- The inner half of a toy dinosaur's right leg. It carries the hip pivot on which the whole leg rocks 12 degrees each way, twice a second.
- Datum: the hip axis on the joint plane between the leg's halves; x forward, y up, depth toward the body.
- Outer half: same outline, about 55 mm wide at the hip, 47 at the ankle and 66 at the foot, from y = 28.7 down to a flat sole at y = -39.3. Its 2.3 mm sockets are at (4.9, 21.7), (-16.1, -29.3) and (28.9, -31.3).
- Body: an 11.2 mm bore from depth 23.7 to 29.0. Round it the body's surface lies at depth 25.5. A wheel ends at depth 27.
- A drive lever mates at depth 29.2 with a 5.5 mm square, 2.8 mm long and turned 28 degrees from x. A 2.6 mm tapping screw through it reaches 9 mm into the leg.
- Overload torque at the hip: 0.43 N·m at mid-stroke. Near the stroke's ends it can rise further.
- 100,000 a year.

The pivot is moulded on the shell, which saves a shaft and a joint. ABS suits this: it glues to the outer half and takes a tapping screw.

- **Pivot:** a 10.9 mm journal ends at depth 29.2, just beyond the bore. A 27 mm boss forms its shoulder at depth 23.5. Lever and shoulder each leave 0.2 mm to the body, so the leg swings freely but hardly wobbles.
- **Drive:** a square socket of 5.62 mm, 3 mm deep, takes the torque, so the screw only holds the lever on. With the socket counted as a round hole across its corners, the journal's shear stress at 0.43 N·m is about 16 × 430 / (π × 10.9³ × 0.72) = 2.35 MPa, which leaves room for the higher torque.
- **Screw:** 4.3 mm of solid plastic under the socket has a 2.1 mm pilot, which opens into the boss's 23.8 mm hollow. With ABS at 20 MPa in shear, the thread pulls out at about π × 2.1 × 4.3 × 20 = 567 N, ample for holding the lever on. The plastic round the pilot is still 2.7 times as thick as the shell's wall, so the journal may sink a little there; its play in the bore allows that.
- **Shell:** 1.6 mm walls, with three 2.2 mm pegs that align the glued joint. Raised scales decorate the shin.

The mould parts at the joint plane, and everything draws along the pivot.

The part in CadQuery (millimetres):

```python
"""Right leg inner.

The hip axis stands at x = -16.9, y = 51.3, and the joint plane is z = 0.
The shell is drawn toward +z and mirrored at the end, so the brief's depth runs toward -z.
"""

import math
import cadquery as cq

THIN = 1.6
DRAFT = 0.7  # degrees
SLOPE = math.tan(math.radians(DRAFT))
PILOT = 2.1


def polar(start, length, angle):
    return (start[0] + length * math.cos(math.radians(angle)), start[1] + length * math.sin(math.radians(angle)))


HIP_FLOOR = 34
# each row: both ends on the seam, height, fullness, skew
LEG = [(-4, 80, -18, 80, 7, 2, 0), (10, 72, -33, 72, 17, 2, 0), (18, 57, -39, 57, 23, 2.1, 0), (18, 42, -36, 42, 22, 2.1, 0),
       (8, 33, -38, 33, 14, 2.1, 0), (2, 30, -41, 30, 13, 2.1, 0), (21, 27, -43, 27, 19, 2.5, -0.2), (23, 20, -44, 20, 22, 2.6, -0.3),
       (24, 12, -40, 12, 23, 2.6, -0.3), (25, 6, -35, 6, 24, 2.6, -0.3)]
LEG_Z, SOLE_Y, LEG_PEGS = 59.5, 12, [(-12, 73), (-33, 22), (12, 20)]
SHIN_SCALES = [(24, 56), (6, 56), (0, 34), (20, 34)]
JOURNAL, KEY, KEY_H, KEY_FLOOR, KEYED_T = 11, 5.5, 3, 6.5, 3  # the limbs' pivots
MODULE = 0.5
PINION = 10
OUTPUT = 42
CRANK_TEETH = 48
centres = lambda teeth: MODULE * (PINION + teeth) / 2 - 0.05  # the play of the bearings opens each mesh by 0.2
WHEEL_R = 15
AXLE = (-47, WHEEL_R)
SECOND_AT = polar(AXLE, centres(OUTPUT), 80)
CRANK_AT = polar(SECOND_AT, centres(CRANK_TEETH), 42)
LINK_ANGLE = 39
HIP_ARM = 22
LEG_MIDDLE = 11
HIP = polar(CRANK_AT, HIP_ARM, LINK_ANGLE)
HIP_LEVER_Z = 27.3


class Dice:
    """A seeded Mersenne Twister, which scatters the scales."""

    def __init__(self, seed):
        state = [19650218]
        for i in range(1, 624):
            state.append((1812433253 * (state[-1] ^ (state[-1] >> 30)) + i) & 0xFFFFFFFF)
        i = 1
        for step in range(624 + 623):
            last = state[i - 1] ^ (state[i - 1] >> 30)
            if step < 624:
                state[i] = ((state[i] ^ (last * 1664525)) + seed) & 0xFFFFFFFF
            else:
                state[i] = ((state[i] ^ (last * 1566083941)) - i) & 0xFFFFFFFF
            i += 1
            if i == 624:
                state[0] = state[623]
                i = 1
        state[0] = 0x80000000
        self.state, self.at = state, 624

    def word(self):
        if self.at == 624:
            s = self.state
            for k in range(624):
                y = (s[k] & 0x80000000) | (s[(k + 1) % 624] & 0x7FFFFFFF)
                s[k] = s[(k + 397) % 624] ^ (y >> 1) ^ (0x9908B0DF if y & 1 else 0)
            self.at = 0
        y = self.state[self.at]
        self.at += 1
        y ^= y >> 11
        y ^= (y << 7) & 0x9D2C5680
        y ^= (y << 15) & 0xEFC60000
        return y ^ (y >> 18)

    def uniform(self, low, high):
        a, b = self.word() >> 5, self.word() >> 6
        return low + (high - low) * ((a * 67108864 + b) / 9007199254740992)

    def below(self, n):
        bits = n.bit_length()
        throw = self.word() >> (32 - bits)
        while throw >= n:
            throw = self.word() >> (32 - bits)
        return throw

    def shuffled(self, items):
        pool, out = list(items), []
        for n in range(len(pool), 0, -1):
            j = self.below(n)
            out.append(pool[j])
            pool[j] = pool[n - 1]
        return out


def flowing(rows, steps):
    """Rows at even steps along the smooth curve that the given ones guide."""
    rows = [[2 * a - b for a, b in zip(rows[0], rows[1])], *rows, [2 * a - b for a, b in zip(rows[-1], rows[-2])]]
    out = []
    for i in range((len(rows) - 3) * steps + 1):
        k = min(i // steps, len(rows) - 4)
        t = i / steps - k
        shares = ((1 - t) ** 3, 3 * t**3 - 6 * t**2 + 4, -3 * t**3 + 3 * t**2 + 3 * t + 1, t**3)
        out.append([sum(s * v for s, v in zip(shares, column)) / 6 for column in zip(*rows[k:k + 4])])
    return out


def normals(net):
    def at(i, j):
        along = net[min(i + 1, len(net) - 1)][j] - net[max(i - 1, 0)][j]
        return along.cross(net[i][min(j + 1, len(net[i]) - 1)] - net[i][max(j - 1, 0)]).normalized()

    way = math.copysign(1, at(len(net) // 2, len(net[0]) // 2).z)
    return [[at(i, j) * way for j in range(len(net[i]))] for i in range(len(net))]


def through(points):
    return cq.Edge.makeSpline(points, parameters=list(range(len(points))))


class Skin:
    """One side of a sculpted shell, standing on its seam at z = 0."""

    def __init__(self, rows, steps=4, across=24):
        def tip(row):
            x, y = (row[0] + row[2]) / 2, (row[1] + row[3]) / 2
            return [*(c + (v - c) * 0.15 for v, c in zip(row[:4], (x, y, x, y))), row[4] * 0.15, 2, 0]

        net = []
        for x0, y0, x1, y1, height, full, skew in flowing([tip(rows[0])] + list(rows), steps):
            net.append([])
            for k in range(across + 1):
                cos, sin = math.cos(k * math.pi / across), math.sin(k * math.pi / across) * (k < across)
                reach = (abs(cos) ** full + sin**full) ** (-1 / full)
                share = (1 - reach * cos) / 2 + skew * (1 - (reach * cos) ** 2) / 2
                net[-1].append(cq.Vector(x0 + (x1 - x0) * share, y0 + (y1 - y0) * share, height * reach * sin))

        def shaped(p, n):
            lean = 0.03 * p.z * (1 - n.z)
            return cq.Vector(p.x - n.x * lean, p.y - n.y * lean, p.z)

        self.net = [[shaped(p, n) for p, n in zip(*pair)] for pair in zip(net, normals(net))]
        self.normals = normals(self.net)
        self.spots = [(p, n) for pair in zip(self.net, self.normals) for p, n in zip(*pair)]

    def sections(self, depth):
        rows = [[p - n * depth for p, n in zip(*pair)] for pair in zip(self.net, self.normals)]
        for row in rows:
            for edge, first, second in ((0, 1, 2), (-1, -2, -3)):
                row[edge], row[first] = cq.Vector(row[edge].x, row[edge].y, 0), cq.Vector(row[first].x, row[first].y, max(row[first].z, 0.45 * row[second].z))
        for row in (rows[0], rows[-1]):
            across = (row[-1] - row[0]).normalized().cross(cq.Vector(0, 0, 1))
            row[:] = [p - across * across.dot(p - row[0]) for p in row]
        return rows

    def solid(self, depth=0):
        """All that lies deeper than depth under the skin."""
        return cq.Solid.makeLoft([cq.Wire.assembleEdges([through(row), cq.Edge.makeLine(row[-1], row[0])]) for row in self.sections(depth)])

    def scales(self, zone, pitch, gap, rise, keep_off=(), seed=1):
        """Raised plates that share out the zone, each by the corners of its foot and top. Their flanks draw along z, so they flatten toward the seam."""
        def inside(p):
            return sum((a[1] > p.y) != (b[1] > p.y) and p.x < a[0] + (b[0] - a[0]) * (p.y - a[1]) / (b[1] - a[1]) for a, b in zip(zone, zone[1:] + zone[:1])) % 2

        dice, sites, out = Dice(seed), [], []
        spots = [(p.toTuple(), p, n) for p, n in self.spots]
        for at, p, n in dice.shuffled(spots):
            room = pitch * dice.uniform(0.8, 1.2)
            if all(math.dist(at, other[0]) > room for other in sites):
                sites.append((at, p, n))
        for at, p, n in sites:
            if n.z < 0.3 or not inside(p) or any(math.dist(at[:2], centre) < r + 0.55 * pitch for centre, r in keep_off):
                continue
            face = cq.Plane(origin=p, normal=n)
            cell = [polar((0, 0), 0.72 * pitch, 60 * k) for k in range(6)]
            for other, q, _ in sites:
                if 0 < math.dist(at, other) < 2 * pitch:
                    x, y = (q - p).dot(face.xDir), (q - p).dot(face.yDir)
                    cell = clipped(cell, (x, y), (math.hypot(x, y) - gap) / 2)
            cell = [a for a, b in zip(cell, cell[1:] + cell[:1]) if math.dist(a, b) > 0.9]
            if len(cell) < 4:
                continue
            reach = max(math.hypot(*c) for c in cell) + 0.6
            drops = [(q - p).dot(n) for other, q, _ in spots if math.dist(at, other) < reach]
            low, high = min(drops) - 0.25, max(drops) + rise
            if high - low < 2:
                foot = [face.toWorldCoords((x, y)) + cq.Vector(0, 0, low / n.z) for x, y in cell]
                top = [face.toWorldCoords((0.78 * x, 0.78 * y)) + cq.Vector(0, 0, high / n.z) for x, y in cell]
                if min(q.z for q in foot) > 1.5:
                    out.append((foot, top))
        return out


def clipped(cell, way, reach):
    beyond = [(x * way[0] + y * way[1]) / math.hypot(*way) - reach for x, y in cell]
    out = []
    for a, b, da, db in zip(cell, cell[1:] + cell[:1], beyond, beyond[1:] + beyond[:1]):
        out += [a] * (da <= 0) + ([tuple(u + (v - u) * da / (da - db) for u, v in zip(a, b))] if da * db < 0 else [])
    return out


def frustum(foot, top):
    sides = [(foot[k - 1], foot[k], top[k], top[k - 1]) for k in range(len(foot))]
    faces = [cq.Face.makeFromWires(cq.Wire.makePolygon(corners, close=True)) for corners in (foot, top, *sides)]
    return cq.Solid.makeSolid(cq.Shell.makeShell(faces)).fix()


def peg(at, d, z0, z1, slope=SLOPE):
    """A round of diameter d at z0, widening toward z1 by slope."""
    base = cq.Plane(origin=(*at, z0), xDir=(0.8, 0.6, 0), normal=(0, 0, z1 - z0))
    length = abs(z1 - z0)
    form = cq.Solid.makeCone(d / 2, d / 2 + slope * length, length) if slope else cq.Solid.makeCylinder(d / 2, length)
    return form.moved(base.location)


def hollowed(outside, room):
    """A shell from its outside and the room in it, which meet only on the seam."""
    on_seam = lambda face: abs(face.Center().z) < 0.05
    outer, inner = outside.faces().vals(), room.faces().vals()
    (seam,), openings = [face for face in outer if on_seam(face)], [face for face in inner if on_seam(face)]
    rim = [cq.Face.makeFromWires(seam.outerWire(), [face.outerWire() for face in openings])]
    rim += [cq.Face.makeFromWires(wire) for face in openings for wire in face.innerWires()]
    walls = [face for face in outer + inner if not on_seam(face)]
    return cq.Workplane(obj=cq.Solid.makeSolid(cq.Shell.makeShell(rim + walls)))


THIGH = Skin(LEG, across=20)


def leg(depth):
    sole = SOLE_Y + depth
    below = (
        cq.Workplane("YZ", origin=(-70, 0, 0))
        .polyline([(-10, -1), (sole, -1), (sole + 41 * SLOPE, 40), (-10, 40)])
        .close()
        .extrude(140)
    )
    boss = peg(HIP, 27 - 2 * depth, LEG_Z - HIP_FLOOR - 2 - depth, 8, 0.2)
    return cq.Workplane(obj=THIGH.solid(depth)).cut(below).union(boss)


LEG_TIP = LEG_Z - HIP_LEVER_Z - KEYED_T
KEY_TURN = LINK_ANGLE - LEG_MIDDLE


def leg_shell():
    """The inner shell has pegs, and the journal with the square that keys its lever."""
    fine = Skin(LEG, steps=14, across=60)
    scales = fine.scales(SHIN_SCALES, 5, 0.5, 0.45, [(HIP, 17)])

    room = leg(THIN)
    for at in LEG_PEGS:
        room = room.cut(peg(at, 4.2, -1, 40))

    outside = leg(0).union(peg(HIP, JOURNAL - 0.1, LEG_TIP, 6))
    outside = outside.union(cq.Workplane("XY").newObject([frustum(*scale) for scale in scales]))

    key = (
        cq.Workplane("XY", origin=(*HIP, LEG_TIP - KEY_H))
        .transformed(rotate=(0, 0, KEY_TURN))
        .rect(KEY + 0.12, KEY + 0.12)
        .extrude(KEY_H + 1)
    )
    return (
        hollowed(outside, room)
        .union(cq.Workplane("XY").newObject([peg(at, 2.2, -2.8, 0.3, 0) for at in LEG_PEGS]))
        .cut(key)
        .cut(peg(HIP, PILOT, LEG_TIP - KEY_H - KEY_FLOOR - 1, LEG_TIP, 0))
    )


result = leg_shell().mirror("XY")
```
